When the front flap of a battery module folds down, something on each corner post must stop it at 90 degrees. Design that stop, the same for left and right.

The flap turns about an axis 10 mm behind the cabinet's front. At each side it has a tail of 1.5 mm sheet, which swings up from behind as the flap opens. At 90 degrees the tail stands upright, its front edge 24 mm behind the cabinet's front and its tip 135 mm above the axis. It runs 3 to 4.5 mm from the post's inner face.

The post is hollow and open to the rear. Its inner face is 1.5 mm sheet and ends in a free edge 18 mm behind the front. A cable entry begins 144.4 mm above the axis, so stay below that.

The flap's weight turns it with about 2.7 N m. Assume that one tail may touch first. Dry room; four per cabinet, 40,000 a year.

The tail passes only 3 mm from the post, so a stop 3 mm thick would have no play there. This one starts inside the hollow post and reaches out round its free edge.

It is an angle of 18 x 18 mm, 24 mm high, in 3 mm S235 steel, stamped in a progressive die for 40,000 a year and coated with the housing. One leg lies against the hidden side of the post's sheet and overlaps it by 12 mm for welding. The other crosses 3 mm behind the post's edge, so that the 3 mm inner bend radius clears it. It stands out 13.5 mm from the post, well past the tail.

The tail laps the tab by 15 mm. If one tail takes everything, the force is 2.7 / 0.127 = 21 N. At 6 mm from the leg this gives 21 x 6 / 36 = 3.5 N/mm2, which leaves a wide margin for a flap that is dropped.

The outer corners are rounded to 3 mm. The tab is symmetrical top to bottom, so it fits either post.

The part in OpenSCAD (millimetres):

```openscad
/* Stop tab. The origin is its rear corner inside the post, at mid-height: 24 mm behind the
   cabinet's front and 132 mm above the flap's axis. x points out of the post, y to the front. */

$fn = 96;

STOP_T = 3;
STOP_LEG = 18;
STOP_W = 24;

reach = STOP_LEG;
leg = STOP_LEG;
width = STOP_W;
t = STOP_T;
eps = 1;

// Rectangle from the origin, with its corner there rounded.
module bend(size, r) {
    hull() {
        translate([r, r]) circle(r);
        polygon([[size.x, 0], [size.x, size.y], [0, size.y]]);
    }
}

// Section of sheet with an inner bend radius of t.
module folded() {
    difference() {
        bend([reach, leg], 2 * t);
        translate([t, t]) bend([reach, leg], t);
    }
}

// Outline of one leg, with the corners of its free end rounded.
module outline(length) {
    hull() {
        translate([-eps, -width / 2]) square([eps, width]);
        for (side = [-1, 1])
            translate([length - t, side * (width / 2 - t)]) circle(t);
    }
}

module tab() {
    intersection() {
        linear_extrude(width + 2 * eps, center = true) folded();
        rotate([90, 0, 0])
            linear_extrude(2 * (leg + eps), center = true) outline(reach);
        rotate([90, 0, 90])
            linear_extrude(2 * (reach + eps), center = true) outline(leg);
    }
}

tab();
```
